This carrier ring joins a lapping machine's toothed ring to three lift rods, which springs hold up and a hand lever pushes 16.5 mm down so that thin work can slide off. With z in mm from the lapping face, the toothed ring is 270.9 across with its underside at z = -6, its tooth tips are on a 237 circle, and six M4 screws on a 256 circle, the first at 45°, reach 7 below it; the rods' M6 threads are on a 260 circle, the first at 90°, under cups whose tops are at z = -20. Inside turns a plate of 225 and outside stands a tub of 346 bore; in a jam the toothed ring passes on 100 N m x 160/56 = 286 N m, slurry of pH 6 to 11 wets everything, and 120 are made a year.

Springs and hand have to move this part, so weight counts. Its 0.30 litres would weigh only 0.8 kg in aluminium 6061; stainless steel adds 1.6 kg. But bare aluminium fails at pH 11: its oxide film holds only from about pH 4 to 9, so the slurry would eat seat and threads. I therefore make the part of stainless steel 304, and it weighs 2.4 kg. The springs, which push with about 90 N at the top, carry about 78 N of ring, rods and lever instead of 62 N; that leaves little for friction, and has to be tested. I turn it from tube, which leaves little to cut out of the middle.

The floor fills the 14 mm between cups and toothed ring. Its 234 mm bore stays 4.5 mm clear of the plate and reaches 1.5 mm in under the tooth tips, so the teeth are backed over their full depth. A rim 4.5 mm thick and 12 mm high centres the toothed ring with 0.1 mm of play.

In a jam each of the six M4 screws takes 286 N m / 128 mm / 6 = 372 N sideways. Their threads are 8.5 mm deep and stay blind, so slurry cannot enter from below. Stainless screws can seize in stainless threads, so these go in with thread locker, which lubricates them too. The rods' screw heads sink into counterbores 7 mm deep, because the toothed ring lies flat over them.

The part in CadQuery (millimetres):

```python
"""Ring support, of stainless steel 304.

z = 0 is its underside, 20 below the lapping face. RING_Z, SUPPORT_Z, SUPPORT_TOP and ROD_SCREW_Z
are heights above the bench, where the lapping face is at 454.
"""

from math import cos, radians, sin, tan
import cadquery as cq

M6_CLEAR = 6.6
M6_COUNTERBORE = 11
DRILL_POINT = 140
COARSE = {3: 0.5, 4: 0.7, 5: 0.8, 6: 1, 8: 1.25, 10: 1.5, 12: 1.75}
RING_D = 271
RING_Z = 448
RING_CIRCLE = (256, 6, 45)
RING_THREAD = 8.5
SUPPORT_D, SUPPORT_BORE = 280, 234
SUPPORT_Z, SUPPORT_TOP = 434, 460
ROD_CIRCLE = (260, 3, 90)
ROD_SCREW_Z = 441


def polar(radius, angle):
    return radius * cos(radians(angle)), radius * sin(radians(angle))


def spots(diameter, count, first):
    """The places on a circle of holes."""
    return [polar(diameter / 2, first + 360 * k / count) for k in range(count)]


def tap_blind(size, depth):
    """A blind thread; its core hole is three pitches deeper and ends in the drill's point."""
    core, floor = round(size - COARSE[size], 1), depth + 3 * COARSE[size]
    point = core / 2 / tan(radians(DRILL_POINT / 2))
    return (
        cq.Workplane("XZ")
        .polyline([
            (0, 0),
            (size / 2, 0),
            (size / 2, -depth),
            (core / 2, -depth),
            (core / 2, -floor),
            (0, -floor - point),
        ])
        .close()
        .revolve(360, (0, 0, 0), (0, 1, 0))
    )


floor = RING_Z - SUPPORT_Z
height = SUPPORT_TOP - SUPPORT_Z
edge = 0.5
outer, seat, bore = SUPPORT_D / 2, RING_D / 2, SUPPORT_BORE / 2

support = (
    cq.Workplane("XZ")
    .polyline([
        (bore + edge, 0),
        (outer - edge, 0),
        (outer, edge),
        (outer, height - edge),
        (outer - edge, height),
        (seat + edge, height),
        (seat, height - edge),
        (seat, floor),
        (bore, floor),
        (bore, edge),
    ])
    .close()
    .revolve(360, (0, 0, 0), (0, 1, 0))
    .copyWorkplane(cq.Workplane("XY", origin=(0, 0, floor)))
    .pushPoints(spots(*RING_CIRCLE))
    .eachpoint(tap_blind(4, RING_THREAD).val(), useLocalCoordinates=True, combine="cut")
    .copyWorkplane(cq.Workplane("XY", origin=(0, 0, floor)))
    .pushPoints(spots(*ROD_CIRCLE))
    .cboreHole(M6_CLEAR, M6_COUNTERBORE, RING_Z - ROD_SCREW_Z)
)

result = support
```
